- Hides the round end of a robot's shoulder bracket and the six screw heads in it. A technician must get it off by hand.
- Datum: centre of the bracket's eye, on its rear face; z points forward.
- Eye: 60 mm in diameter and 9 mm thick. Its first 2 mm from the datum are turned down to 58 mm.
- The bracket's arm, 40 mm wide and as thick as the eye, leads off to one side.
- A 3.4 mm cable crosses the front of the eye and stands up to 2 mm proud of it. The screw heads are flush.
- The arm's shell turns round this piece on the same axis, with an opening of 82.5 mm. It reaches only about a quarter of the way round; but for the bracket's arm, the rest of the rim is free to grip.
- No working load, only bumps from people and door frames, and arm movements up to 150°/s.
- Two per robot, so 200 a year. White.

Removal by hand suggests a snap fit, and the step on the eye offers an edge to catch. PA12 is tough enough to flex over it many times, and printing from powder forms the undercut without a tool.

The cap is 81 mm across, which leaves 0.75 mm all round in the shell's opening, and 15 mm high with a 9 mm radius on its front edge.

It has two walls. The outer one, 2.2 mm, takes the bumps. The inner ring is only 1.5 mm thick so that it can spring. It fits the eye at 60.4 mm. Three tongues in it carry a ridge of 59 mm, which has to bend 0.5 mm outward to pass the eye and then locks behind the step. With a ridge all along the ring, the cap wouldn't come off by hand: just bending those 131 mm outward by 0.5 mm takes about 180 N (1700 MPa, 1.5 mm thick, 8 mm free), before the ring's resistance to stretching.

The tongues are 8 mm wide, one opposite the arm and one 110° to each side of that, each freed by 1 mm slits from the mouth up to the ledge. A slope at the mouth starts the ridge over the eye and reaches 59 mm across at 1 mm from the datum. The ridge's inner side slopes too, from there to 60.4 mm at 2.2 mm, because a pull can't slide a square side over the step. Each tongue bends at 11 N and 1.8% strain, and with friction of 0.3 the cap comes off at about 36 N. Removal by hand is still to be tested.

A ledge rests on the eye's front face. Above it is a hollow 4.5 mm deep for the cable, under a 1.5 mm front. The notch for the bracket's arm is 47 mm wide, 3.5 mm clear on each side.

CAD program (OpenSCAD, mm):

```openscad
// Shoulder cap. z = 0 is level with the rear face of the bracket's eye, and the bracket's arm leads off toward -x.

$fn = 192;
eps = 0.01;

WALL = 2.2;

BRACKET_X = [-41, -32];
BRACKET_HALF = 20;
BRACKET_EYE = 60;
CAP_FRONT = -47;
CAP_D = 81;
CAP_FILLET = 9;
// the tongues' angles from the side opposite the arm, their width, and that of the slits beside them
CAP_TONGUES = [-110, 0, 110];
CAP_TONGUE = 8;
CAP_SLIT = 1;

top = BRACKET_X[1] - CAP_FRONT;
plate = BRACKET_X[1] - BRACKET_X[0];
eye = BRACKET_EYE + 0.4;

// Polygon through (diameter, z) corners.
module profile(corners) {
    polygon([for (c = corners) [c[0] / 2, c[1]]]);
}

// The room between pairs of planes.
module between(x, y, z) {
    translate([x[0], y[0], z[0]])
        cube([x[1] - x[0], y[1] - y[0], z[1] - z[0]]);
}

module shell() {
    rotate_extrude()
        difference() {
            polygon(concat(
                [[0, 0], [CAP_D / 2, 0]],
                [for (a = [0:3:90])
                    [CAP_D / 2 - CAP_FILLET + CAP_FILLET * cos(a),
                     top - CAP_FILLET + CAP_FILLET * sin(a)]],
                [[0, top]]
            ));
            profile([
                [eye + 3, -eps],
                [CAP_D - 2 * WALL, -eps],
                [CAP_D - 2 * WALL, top - 8],
                [eye + 6, top - WALL - 0.8],
                [eye + 3, top - WALL - 0.8]
            ]);
            profile([
                [0, -eps],
                [eye, -eps],
                [eye, plate],
                [eye - 4, plate],
                [eye - 4, top - 1.5],
                [0, top - 1.5]
            ]);
        }
}

// the tongues' ridges slope on both sides, and the slits trim their ends
module ridges() {
    half = (CAP_TONGUE + CAP_SLIT) / 2;
    intersection() {
        rotate_extrude()
            profile([
                [eye + 1, 0],
                [eye, 0],
                [eye - 1.4, 1],
                [eye, 2.2],
                [eye + 1, 2.2]
            ]);
        for (angle = CAP_TONGUES)
            rotate([0, 0, angle])
                between([0, eye], [-half, half], [-1, 4]);
    }
}

// slits, from the mouth up to the ledge
module slits() {
    for (angle = CAP_TONGUES, y = [-CAP_TONGUE / 2 - CAP_SLIT, CAP_TONGUE / 2])
        rotate([0, 0, angle])
            between([eye / 2 - 2, eye / 2 + 3], [y, y + CAP_SLIT], [-eps, plate]);
}

difference() {
    union() {
        shell();
        ridges();
    }
    slits();
    // room for the bracket's arm
    between([-CAP_D, 0], [-BRACKET_HALF - 3.5, BRACKET_HALF + 3.5], [-eps, plate + 0.3]);
}
```
